This is the front housing of a robot arm's drive, 120 a year, with all depths measured back from the output face: it holds a 36 x 8 mm crossed-roller bearing with a split outer ring from 7.5 to 15.5 mm, a 40 mm spacer sleeve behind it to 22 mm, a 50 mm gear ring to 26.5 mm, and a 58 mm motor flange at 27.7 mm, with a 50 mm spigot that reaches in to the gear ring, and with six M2.5 and two M2 threads on a 54 mm circle. It sits in an 8 mm plate of 45.05 mm bore whose rear face is at 20 mm, and whose screws reach through to the motor flange. Two 4 mm holes in the plate clear the heads of the M2 screws, which lie on the housing's flange. A 34 mm hub turns in front down to 5 mm, and a 3 mm pin at 19.5 mm radius, reaching 4.5 mm deep, must be stopped about 93 degrees each way at 15 N m.

A split bearing ring has to be clamped, so the housing is designed round the clamping. A 2 mm lip of 31 mm bore stops the ring in front. Its seat is 7.8 mm long, 0.2 less than the bearing, so the screws press motor, gear ring, sleeve and bearing against the lip, and a 0.2 mm gap stays open at the flange.

Behind the lip the bores only widen, from 36 to 40 to 50 mm. They can all be turned in 6061 from the rear in one holding, which keeps bearing and gear concentric.

The flange wall is 4 mm wide, so the six screw holes are only 2.7 mm and leave 0.65 mm on each side. That is thin, but the screws only pass through it: with the gap behind it, this wall carries none of their clamping force.

The stop is an arc slot 4 mm wide and 3 mm deep in the nose. At 15 N m the pin pushes with 770 N over 3 x 2.5 mm, about 100 MPa. Outside the slot, 1 mm of wall remains.

CAD program (build123d, mm):

```python
"""Elbow gear housing."""

import math
from collections import namedtuple
from build123d import *

Z = Vector(0, 0, 1)
TWIST_RANGE = (-90, 90)
OVERRUN = 3  # degrees from the controller's limits to the ends of the stop slots
CLEARANCE = {2: 2.4, 2.2: 2.6, 2.5: 2.9, 2.9: 3.4, 3: 3.4, 4: 4.5, 5: 5.5, 6: 6.6, 8: 9}
COUNTERBORE = {2: 4.2, 2.2: 4.8, 2.5: 5.3, 2.9: 6.2, 3: 6.2, 4: 7.5}
SUNK_HEAD = 2.24  # ISO 10642: head over thread
STOP_PIN_OUT = 3.5
STOP_SLOT = 4
EDGE = 0.3  # lead-in chamfer
MOTOR_D = 58
ELBOW_BEARING_Z = -15.5
NIP = 0.2  # seats are so much shorter than a crossed roller bearing, so that the screws clamp its split outer ring
ELBOW_MOUNT_PCD = 54
ELBOW_STOP_R = 19.5
ELBOW_NOSE_D = 45
ELBOW_MOUNT_Z = -20
ELBOW_FLANGE_Z = -27.5
ELBOW_SPLINE_Z = -22
ELBOW_GEAR_HOUSING = ([(ELBOW_NOSE_D, -2), (MOTOR_D, ELBOW_MOUNT_Z), (0, ELBOW_FLANGE_Z)],
                      [(36, -2), (31, -5.5), (36, -7.5), (40.04, ELBOW_BEARING_Z + NIP), (50, ELBOW_SPLINE_Z + NIP), (0, ELBOW_FLANGE_Z)])


def facing(origin, z_dir, x_dir=None):
    return Plane(origin, x_dir=x_dir, z_dir=z_dir).location


def outline(corners, radius=0, plane=Plane.XY):
    with BuildSketch(plane) as sketch:
        Polygon(*corners, align=None)
        if radius:
            fillet(sketch.vertices(), radius)
    return sketch.sketch


FRONT = Plane.XZ  # seen from the front: x across, z up; its normal points to -y


def polar(r, angle, z=0):
    return Vector(r * math.cos(math.radians(angle)), r * math.sin(math.radians(angle)), z)


def circle_of(count, d, z, first=0):
    return [polar(d / 2, first + 360 * k / count, z) for k in range(count)]


def stepped(steps, inside=False):
    """The corners (r, z) down one side of a turned piece, with a lead-in on each outer corner."""
    lean, corners = (EDGE if inside else -EDGE), []
    sizes = [d for d, _ in steps[:-1]]
    for k, ((d, top), (_, bottom)) in enumerate(zip(steps, steps[1:])):
        groove = lambda j: 0 <= 2 * j - k < len(sizes) and sizes[2 * j - k] == d and steps[j][1] - steps[j + 1][1] < 2  # a circlip's, whose edges stay sharp
        free = [not 0 <= j < len(sizes) or ((sizes[j] - d) / lean > 5 and not groove(j)) for j in (k - 1, k + 1)]
        corners += [(d / 2 + lean, top), (d / 2, top - EDGE)] if free[0] else [(d / 2, top)]
        corners += [(d / 2, bottom + EDGE), (d / 2 + lean, bottom)] if free[1] else [(d / 2, bottom)]
    return corners


def section(outside, inside):
    return outline(stepped(outside) + stepped(inside, True)[::-1], plane=FRONT)


Holes = namedtuple("Holes", "spots way d depth through thread tap recess sink reamed", defaults=(True, 0, 0, (0, 0), 0, False))


def clear(size, spots, way, thick, bored=0, sunk=False, below=0):
    """below: how far under the face a countersunk head lies."""
    return Holes(spots, way, CLEARANCE[size], thick, recess=(COUNTERBORE[size], bored) if bored else (0, 0), sink=SUNK_HEAD * size * sunk + 2 * below)


def drill(*groups):
    """Cuts groups of holes in the part that is being built."""
    for holes in groups:
        with Locations(*(facing(spot, -holes.way) for spot in holes.spots)):
            for d, depth in ((holes.d, holes.depth), (holes.thread, holes.tap), holes.recess):
                if d:
                    Cylinder(d / 2, depth, align=(Align.CENTER, Align.CENTER, Align.MAX), mode=Mode.SUBTRACT)
            if holes.sink:
                Cone(holes.d / 2, holes.sink / 2, (holes.sink - holes.d) / 2, align=(Align.CENTER, Align.CENTER, Align.MAX), mode=Mode.SUBTRACT)


def arc_slot(r, middle, half, width, plane):
    with BuildSketch(plane) as slot:
        SlotArc(Edge.make_three_point_arc(*(polar(r, middle + turn) for turn in (-half, 0, half))), width)
    return slot.sketch


def stop_slot(r, middle, half, z, width=STOP_SLOT):
    """The arc that a stop pin runs in, so many degrees each way."""
    return arc_slot(r, middle, half + OVERRUN, width, Plane.XY.offset(z))


def half_of(span):
    return (span[1] - span[0]) / 2


ELBOW_GEAR_HOUSING_HOLES = dict(mount=Holes(circle_of(6, ELBOW_MOUNT_PCD, ELBOW_FLANGE_Z), Z, 2.7, ELBOW_MOUNT_Z - ELBOW_FLANGE_Z), motor=clear(2, circle_of(2, ELBOW_MOUNT_PCD, ELBOW_FLANGE_Z, 90), Z, ELBOW_MOUNT_Z - ELBOW_FLANGE_Z))


def elbow_slot():
    return stop_slot(ELBOW_STOP_R, 90, half_of(TWIST_RANGE), -STOP_PIN_OUT - 1.5)


with BuildPart() as housing:
    revolve(section(*ELBOW_GEAR_HOUSING), Axis.Z)
    extrude(elbow_slot(), amount=STOP_PIN_OUT, mode=Mode.SUBTRACT)
    drill(*ELBOW_GEAR_HOUSING_HOLES.values())

result = housing.part
```
